Mounts a thin servo inside a drone's wing or tail so that it can be changed from below. Two per aircraft, 240 a year.

Datum: servo shaft axis, which runs along y; x forward, z up.

- Servo case: x −7.5 to 22.5, y 4 to 33, z ±5. Lugs 1.5 mm thick, with screws at x = −11.2 and 26.2, y = 18.
- Arm: 18 mm long, at y = 0, pointing down through the cover and swinging ±25°.
- Lead: leaves the case at x = 12, y = 33.
- Skin window: x −15.9 to 30.9, y −5.4 to 36.4.
- Cover: 1 mm plate under the frame, lying from z = −5 down, with four screws at x = −11.5 and 26.5, y = 7 and 31.
- Rib: flat face at y = 36, to bond to.
- Upper liner: about 7 mm above the axis at the lowest.
- Load: 1 N m peak, so 56 N in the pushrod.

There is only 7 mm above the shaft, so the frame is a shallow tray: a 1.2 mm roof over the servo, 6.2 mm above the axis. Around it stands a block 46 × 41 mm that fills the skin's window with 0.4 mm of play.

- The pocket has 0.2 mm of play round the case, so the walls only catch a case that has slipped, and the two lug screws carry the 56 N alone. They stand 37.4 mm apart and 18 mm aside of the arm, so each takes up to 39 N sideways and 27 N of pull. Sideways that is 3.5 MPa on the 5 mm of screw in the frame, which is little for PA12.
- Lug seats lie 0.75 mm above the axis, which puts the servo's shaft on the datum.
- A cavity in front leaves room for the arm's hub.
- A 6 mm channel lets the lead out toward the rib.
- Six 1.7 mm holes take 2.2 mm tapping screws, two for the servo and four for the cover.
- The flat end at y = 36 gives a broad bond to the rib.

Sintered PA12 holds these screws and needs no mould for the stepped pocket.

The model, in build123d:

```python
"""Left-hand servo frame."""

from build123d import *

LEFT, RIGHT = 1, -1
SIDES = (LEFT, RIGHT)
PRINT_WALL = 1.2
CHORD = 230
LEAD_X = -126
FLAP_CHORD = 40
HINGE_X = FLAP_CHORD - CHORD
SERVO_AT = (52, -2.8)
SERVO_CASE = (-7.5, 22.5, 4, 33, 5)  # x from, to, y from, to, half thickness
SERVO_SCREWS, COVER_SCREWS, SERVO_LUG = [(-11.2, 18), (26.2, 18)], [(-11.5, 7), (26.5, 7), (-11.5, 31), (26.5, 31)], 0.75
BAY = (-15.5, 30.5, -5, 36)  # servo frame and cover: x from, to, y from, to
SERVO_LEAD_X = LEAD_X - HINGE_X - SERVO_AT[0]


def handed(shape, side):
    return shape if side == LEFT else shape.mirror(Plane.XZ)


def block(x0, x1, y0, y1, z0, z1, at=Location()):
    return Solid.make_box(x1 - x0, y1 - y0, z1 - z0, Plane(at * Pos(x0, y0, z0)))


def rod(at, d, z0, z1):
    """A cylinder along the z axis of a place."""
    return Solid.make_cylinder(d / 2, z1 - z0, Plane(at * Pos(0, 0, z0)))


def slab(at, length, width, radius, z0, z1):
    """A rectangle with round corners, drawn along the z axis of a place."""
    outline = Wire.make_rect(length, width)
    return Solid.extrude(Face(outline.fillet_2d(radius, outline.vertices())), (0, 0, z1 - z0)).moved(at * Pos(0, 0, z0))


def cut(*tools):
    for tool in tools:
        add(tool, mode=Mode.SUBTRACT)


BAY_MIDDLE, BAY_SIZE = ((BAY[0] + BAY[1]) / 2, (BAY[2] + BAY[3]) / 2), (BAY[1] - BAY[0], BAY[3] - BAY[2])


def make_servo_frame(side):  # about the servo's shaft and arm
    x0, x1, y0, y1, half = SERVO_CASE
    with BuildPart() as frame:
        add(slab(Pos(*BAY_MIDDLE), *BAY_SIZE, 3, -half, half + PRINT_WALL))
        cut(block(x0 - 0.2, x1 + 0.2, y0 - 0.2, y1 + 0.2, -half, half), block(BAY[0] + 3, BAY[1] - 3, BAY[2] + 1.5, y0 - 1.5, -half, half), block(-6, 6, 0, y0, -half, half))
        cut(block(BAY[0] + 1, BAY[1] - 1, SERVO_SCREWS[0][1] - 3.2, SERVO_SCREWS[0][1] + 3.2, -half, SERVO_LUG), block(SERVO_LEAD_X - 3, SERVO_LEAD_X + 3, y1, BAY[3], -half, half))
        cut(*(rod(Pos(x, y), 1.7, -half, half + PRINT_WALL) for x, y in SERVO_SCREWS + COVER_SCREWS))
    return handed(frame.part, side)


result = [make_servo_frame(side) for side in SIDES if side == LEFT][0]
```
